We need the rear end plate of a syringe pump: it closes the motor bay, carries the cable socket and stands on two of the pump's feet.

Heights are from the motor's axis. The feet's threads enter the plate at -111 and the lid's underside is at 44; side walls stand at x ±60. A 15 mm deck centred at -43.5 and a 6 mm floor centred at -104 each enter the plate's inner face by 2 mm. The deck is held by M4 screws at x ±40. M4 screws also come from the walls at -63.5 and 21, from the lid at x ±46, and from the feet at x ±51.

The round socket sits at (0, -78). It needs a 16.2 mm hole in a 2 mm panel, and 21 mm of free diameter inside. The motor, 42.3 mm square, ends 5 mm in front of this plate and gives off 9 W in long runs. Fingers must stay out. Yearly number: 200.

Heat and edge threads decide this plate. It is routed from 10 mm PP, 120 x 155 mm, which needs no finish and insulates.

Seven upright slots, 4 x 60 mm at 12 mm pitch, stand behind the motor. They reach from 26 mm below its axis to 34 mm above, past the motor's edges at 21 mm. Cool air can enter below it and warm air leave above. At 4 mm wide they keep fingers out.

Two grooves, 2 mm deep and 0.6 mm wider than their plates, take deck and floor. They leave 8 mm of plate, so the M4 edge threads lie 4 mm from the outer face, in the middle of what is left. The foot threads cross the floor's groove and keep 2 mm of plastic on both sides there. On the plate's mid-plane they would have had only 1 mm.

A 21 mm pocket from inside thins the plate to the 2 mm that the socket needs.

The part in CadQuery (millimetres):

```python
"""Rear plate, lying on its outer face: x runs across, y is the height from the motor's axis, and z runs from the outer face to the inner one."""

import cadquery as cq

CORE = {3: 2.5, 4: 3.3, 5: 4.2, 8: 7}  # tap drills
CLEAR = {3: 3.4, 4: 4.5, 5: 5.5}  # clearance drills
EDGE_THREAD = 14  # depth of a thread in a plate's edge
RUN_OUT = {3: 2.5, 4: 2.5, 5: 2.5, 8: 1.5}  # the tap drill goes this much deeper than the thread
HOUSING_DEPTH, HOUSING_PLAY = 2, 0.6  # grooves in which one plate stands in another, with room for the sheet's tolerance
AXIS_Z = 123  # the motor's axis above the bench
PUMP_FOOT_H = 12
UNDERSIDE = PUMP_FOOT_H - AXIS_Z
WIDTH = 120  # between the side walls
WALL_H = 95
BAY_H = 155
BAY_TOP = UNDERSIDE + BAY_H
DECK_T, DECK_TOP = 15, -36
DECK_MID = DECK_TOP - DECK_T / 2
REAR_T, REAR_TAP_IN = 10, 4  # its edge threads lie this far from the outer face
FLOOR_T = 6
FLOOR_MID = UNDERSIDE + 7
LOW_SCREW_H, HIGH_SCREW_H = UNDERSIDE + WALL_H / 2, 21
DECK_REAR_X = (-40, 40)
LID_SCREW_X = (-46, 46)
PUMP_FOOT_X = (-51, 51)
VENT_W = 4
MOTOR_VENT_L, MOTOR_VENT_PITCH, MOTOR_VENT_H = 60, 12, 4  # tall, so that air enters below the motor and leaves above it
MOTOR_VENTS = [(k * MOTOR_VENT_PITCH, MOTOR_VENT_H) for k in range(-3, 4)]
PANEL_WEB = 2
SOCKET_POCKET_D = 21
PUMP_SOCKET_H = -78
GX_HOLE = 16.2


def side(s):
    """The plate's left or right edge, with local x along the height."""
    return cq.Workplane(cq.Plane(origin=(s * WIDTH / 2, 0, REAR_TAP_IN), xDir=(0, 1, 0), normal=(s, 0, 0)))


def end(y, way):
    """The edge at y, which looks along way, with local x across the plate."""
    return cq.Workplane(cq.Plane(origin=(0, y, REAR_TAP_IN), xDir=(1, 0, 0), normal=(0, way, 0)))


def blind_threads(body, edge, along, m, depth=EDGE_THREAD):
    points = [(a, 0) for a in along]
    return (
        body.copyWorkplane(edge)
        .pushPoints(points).circle(m / 2).cutBlind(-depth)
        .copyWorkplane(edge)
        .pushPoints(points).circle(CORE[m] / 2).cutBlind(-(depth + RUN_OUT[m]))
    )


inner_face = cq.Workplane("XY", origin=(0, 0, REAR_T))

plate = (
    cq.Workplane("XY", origin=(0, (UNDERSIDE + BAY_TOP) / 2, 0))
    .rect(WIDTH, BAY_H)
    .extrude(REAR_T)
    .copyWorkplane(inner_face)
    .pushPoints([(0, DECK_MID)]).rect(WIDTH, DECK_T + HOUSING_PLAY).cutBlind(-HOUSING_DEPTH)
    .copyWorkplane(inner_face)
    .pushPoints([(0, FLOOR_MID)]).rect(WIDTH, FLOOR_T + HOUSING_PLAY).cutBlind(-HOUSING_DEPTH)
    .copyWorkplane(inner_face)
    .pushPoints([(x, DECK_MID) for x in DECK_REAR_X]).hole(CLEAR[4])
    .copyWorkplane(inner_face)
    .pushPoints([(0, PUMP_SOCKET_H)]).cboreHole(GX_HOLE, SOCKET_POCKET_D, REAR_T - PANEL_WEB)
    .copyWorkplane(inner_face)
    .pushPoints(MOTOR_VENTS).slot2D(MOTOR_VENT_L, VENT_W, 90).cutThruAll()
)

for s in (-1, 1):
    plate = blind_threads(plate, side(s), [LOW_SCREW_H, HIGH_SCREW_H], 4)
plate = blind_threads(plate, end(BAY_TOP, 1), LID_SCREW_X, 4)
plate = blind_threads(plate, end(UNDERSIDE, -1), PUMP_FOOT_X, 4)

result = plate
```
